Design the piece that carries the LED inside a microscope's lamp housing and takes its heat to the housing's floor. All depths are measured from the housing's open mouth.

- The LED sits on a round metal-core board, Ø14 and 1.6 mm thick, whose front face must lie at 13 mm. It gives off up to 3 W, and at most 2 K may be lost along the part.
- The housing's bore is Ø26 and its flat floor lies at 25 mm.
- Three M3 set screws, 120° apart, come in radially through the housing's wall at 17 mm. Their flat tips are Ø2.3. They must shift the LED at least 2 mm any way from the centre, and also keep the part pressed on the floor.
- A rubber cable bush, Ø5.8, enters through the wall at 14 mm and reaches to 11.5 mm from the axis. The part must not touch it at any setting.
- We need 120 pieces a year, for dry indoor use.

Three radial screws have to do two jobs: centre the LED and hold its carrier down. A cone does both. It widens toward the floor at 20° a side, so each screw pushes inward and also toward the floor, with tan 20° = 0.36 of its force. That is more than the friction of greased steel on aluminium, about 0.2, so with grease on the screws' tips the carrier seats.

The front is Ø14, like the LED's board, which is cemented on. The length is 25 - 14.6 = 10.4 mm. The cone ends in a rim Ø19.4 and 3 mm thick, which leaves 3.3 mm a side in the bore for centring. At the bush the cone is still slim, about 3.7 mm away when centred, so the rim meets the bore before the cone meets the bush.

6061 aluminium conducts about 167 W/(m K). Even if the whole length were only Ø14, 3 W would lose 3 x 0.0104 / (167 x 0.000154) = 1.2 K. Heat paste fills the joint at the floor. The piece is turned and left bare.

The model, in build123d:

```python
"""Heat carrier."""

from math import radians, tan
from build123d import *

def outline(points, plane=Plane.XY):
    """A sketch through (u, v) or (u, v, corner radius)."""
    with BuildSketch(plane) as sketch:
        Polygon(*[p[:2] for p in points], align=None)
        for u, v, r in [p for p in points if len(p) == 3]:
            fillet(sketch.vertices().sort_by_distance((u, v, 0))[0], r)
    return sketch.sketch


def turn(points, mode=Mode.ADD):
    """A closed (diameter, z) profile revolved about z."""
    add(revolve(outline([(d / 2, z) for d, z in points], Plane.XZ), Axis.Z, mode=Mode.PRIVATE), mode=mode)


LED_D = 14
LED_FACE, LED_T, LAMP_FLOOR, CARRIER_RIM, CARRIER_CONE = 13, 1.6, 25, 3, 20
CARRIER_FACE = LED_FACE + LED_T
CARRIER_SLOPE = tan(radians(CARRIER_CONE))

rim = LAMP_FLOOR - CARRIER_RIM
with BuildPart() as carrier:
    turn([(0, CARRIER_FACE), (LED_D, CARRIER_FACE), (LED_D + 2 * (rim - CARRIER_FACE) * CARRIER_SLOPE, rim), (0, rim)])
    extrude(carrier.faces().sort_by(Axis.Z)[-1], amount=CARRIER_RIM)

result = carrier.part
```
